Needed: the foot mounting for the air cylinder that balances a lifting arm. It stands on a 20 mm steel plate, and the cylinder's fork straddles it.
- Pin axis level, 34 mm above the plate; pin 30 mm, in a pressed-in bronze bush 38 mm outside and 40 mm long.
- Cylinder fork: gap 41 mm. The floor of the gap is 50 mm above the pin axis, and the round ends of the ears reach 31 mm below it.
- The cylinder leans by up to 2° as the arm moves.
- It pulls straight up with 13.2 kN at the highest air pressure.
- The pin must end up square to the arm's plane once the steelwork around it is finished.
- Indoors, many slow strokes a day; 120 a year.

A 41 mm gap and a 40 mm bush settle the thickness: 40 mm, with half a millimetre free on each side. That is thick for a laser-cut plate with clean faces, so the lug is milled from a block of S235, which welds to the plate without fuss.

The shape is a 60 mm wide post with a round top of 30 mm radius about the pin. The round top stays 20 mm below the floor of the fork at any lean.

Beside the finished 38 mm bore, 2 × 11 × 40 mm of steel carries the pull: 13.2 kN / 880 mm² = 15 MPa. The pin presses on its bush with 13.2 kN / (30 × 40 mm) = 11 MPa.

The fork's ears pass 3 mm above the plate, where an ordinary fillet along the lug's broad faces would foul them. So the lug is welded along its two 40 mm ends only. With 5 mm throats these welds carry 13.2 kN / (2 × 40 × 5 mm) = 33 MPa.

Welding pulls the lug about, so its 38 mm bush seat is reamed in a jig once the steelwork is welded. A bore milled to 38 mm from the start would leave nothing to ream, and the pin would stay as crooked as welding leaves it. So the lug is milled with a 36 mm bore, which is bored and reamed to 38 mm in that jig: 1 mm all round to bring the axis true.

CAD program (CadQuery, mm):

```python
"""Clevis lug, drawn about the pin axis: y is up, the plate's top is at y = -34, and the thickness runs along z."""

import cadquery as cq

PLATE_T = 20
MAST_FLANGE_Z = 1692
MAST_Z = MAST_FLANGE_Z + PLATE_T
CLEVIS_Z = 1746
LUG_R = 30
LUG_T = 40
BUSH_D = 38
BORE_D = BUSH_D - 2  # as milled; bored and reamed to BUSH_D in a jig after welding


def make_clevis_lug():
    drop = CLEVIS_Z - MAST_Z
    return (
        cq.Workplane("XY")
        .moveTo(-LUG_R, -drop)
        .lineTo(LUG_R, -drop)
        .lineTo(LUG_R, 0)
        .threePointArc((0, LUG_R), (-LUG_R, 0))
        .close()
        .moveTo(0, 0)
        .circle(BORE_D / 2)
        .extrude(LUG_T)
    )


result = make_clevis_lug()
```
